This small gear sits between two driven axles of a toy, so that both turn the same way. Distances run outward from the face of the boss that holds its pin.

1. The pin is fixed steel, 1.5 mm across, with the underside of its head at 2.8 mm. Leave 0.2 mm of float each way.
2. An axle gear lies on each side, 10.0 mm from the pin: 30 teeth, module 0.4, no profile shift, 20 degree pressure angle. Their teeth lie from 0.8 to 2.6 mm.
3. The axle gears are laid in after this one, and slide into mesh from the outer side.
4. It turns at 66 rpm. If a child forces a leg, each mesh puts 9.3 N on it, both in the same direction.
5. It is open to dust from the side and has little or no grease.
6. 400,000 a year.

The centres settle the teeth: 2 x 10 / 0.4 - 30 = 20. The gear is acetal, moulded, with a 1.56 mm bore that runs directly on the steel pin. A forced leg loads the pin with 2 x 9.3 = 18.7 N. The lead-ins at the bore's ends leave 1.8 mm of it to bear on the pin. Spread over 1.5 x 1.8 mm that is about 7 MPa, a brief load that needs no separate bush.

The teeth are 1.8 mm wide, level with both mates. A hub 0.6 mm long and 3.0 across makes up the length to 2.4 mm and keeps the rubbing ring small, so that friction acts on a short lever. The outer ends of the teeth are chamfered by 0.25 mm, for the axle gears to slide in. The gate sits in a notch across one side of the hub's end, so its stub stays off the boss.

The part in CadQuery (millimetres):

```python
"""Idler. Z points outward from the hub's end, which lies 0.2 mm out from the boss's face when the float is even."""

from math import acos, cos, degrees, pi, radians, sin, tan
import cadquery as cq

LEAD_IN = 0.3
PIN = (1.5, 1.2)
PIN_PLAY = 0.06
PRESSURE_ANGLE = 20
BACKLASH = 0.15  # of a pair, in modules
IDLER_WHEEL = (0.4, 20, 0, 1.0, 1.25)
TRAIN_FACE = 1.8
IDLER_HUB = (3.0, 0.6)
LOOSE_BORE = PIN[0] + PIN_PLAY
BORE_MOUTH, TOOTH_CHAMFER = 0.2, 0.25
GATE_WELL_W = 1.0
GATE_WELL_DEPTH = 0.3


def polar(r, angle, about=(0, 0)):
    return about[0] + r * cos(radians(angle)), about[1] + r * sin(radians(angle))


def root_r(gear):
    module, teeth, shift, _, dedendum = gear
    return module * (teeth / 2 + shift - dedendum)


def tip_r(gear):
    module, teeth, shift, addendum, _ = gear
    return module * (teeth / 2 + shift + addendum)


def teeth_outline(gear):
    """Involute teeth, the first on +X."""
    module, teeth, shift, *_ = gear
    alpha = radians(PRESSURE_ANGLE)
    base, root, tip = module * teeth / 2 * cos(alpha), root_r(gear), tip_r(gear)
    half = (pi / 2 + 2 * shift * tan(alpha) - BACKLASH / 2) / teeth + tan(alpha) - alpha
    blend = root + module / 4  # where the rounded root ends
    start = max(base, blend)
    radii = [start + (tip - start) * (k / 4) ** 1.5 for k in range(5)]
    flank = [(r, degrees(half - tan(acos(base / r)) + acos(base / r))) for r in radii]
    foot, top, step = flank[0][1], flank[-1][1], 360 / teeth
    outline = cq.Workplane("XY").moveTo(*polar(blend, -foot))
    for k in range(teeth):
        mid = k * step
        if blend < base:
            outline = outline.lineTo(*polar(base, mid - foot))
        outline = (
            outline.spline([polar(r, mid - angle) for r, angle in flank[1:]], includeCurrent=True)
            .threePointArc(polar(tip, mid), polar(tip, mid + top))
            .spline([polar(r, mid + angle) for r, angle in flank[-2::-1]], includeCurrent=True)
        )
        if blend < base:
            outline = outline.lineTo(*polar(blend, mid + foot))
        outline = outline.threePointArc(polar(root, mid + step / 2), polar(blend, mid + step - foot))
    return outline.close()


def hub_gate_well(hub):
    """A notch with ramps across one side of a thrust hub."""
    top = GATE_WELL_W / 2
    bottom = top + GATE_WELL_DEPTH
    return (
        cq.Workplane("YZ")
        .polyline([(-bottom, 0), (bottom, 0), (top, GATE_WELL_DEPTH), (-top, GATE_WELL_DEPTH)])
        .close()
        .extrude(hub[0])
    )


def chamfered_teeth(gear, length):
    """Teeth whose far end has a lead-in for a mate that slides into mesh."""
    end_r = tip_r(gear) - TOOTH_CHAMFER
    cone = cq.Workplane(obj=cq.Solid.makeCone(end_r + length, end_r, length))
    return teeth_outline(gear).extrude(length).intersect(cone)


def gear_bore(d, length):
    """With a lead-in at each end."""
    return (
        cq.Workplane("XZ")
        .polyline([
            (0, 0),
            (d / 2 + BORE_MOUTH, 0),
            (d / 2, LEAD_IN),
            (d / 2, length - LEAD_IN),
            (d / 2 + BORE_MOUTH, length),
            (0, length),
        ])
        .close()
        .revolve(360, (0, 0, 0), (0, 1, 0))
    )


result = (
    cq.Workplane("XY")
    .circle(IDLER_HUB[0] / 2)
    .extrude(IDLER_HUB[1])
    .union(chamfered_teeth(IDLER_WHEEL, TRAIN_FACE).translate((0, 0, IDLER_HUB[1])))
    .cut(gear_bore(LOOSE_BORE, IDLER_HUB[1] + TRAIN_FACE))
    .cut(hub_gate_well(IDLER_HUB))
)
```
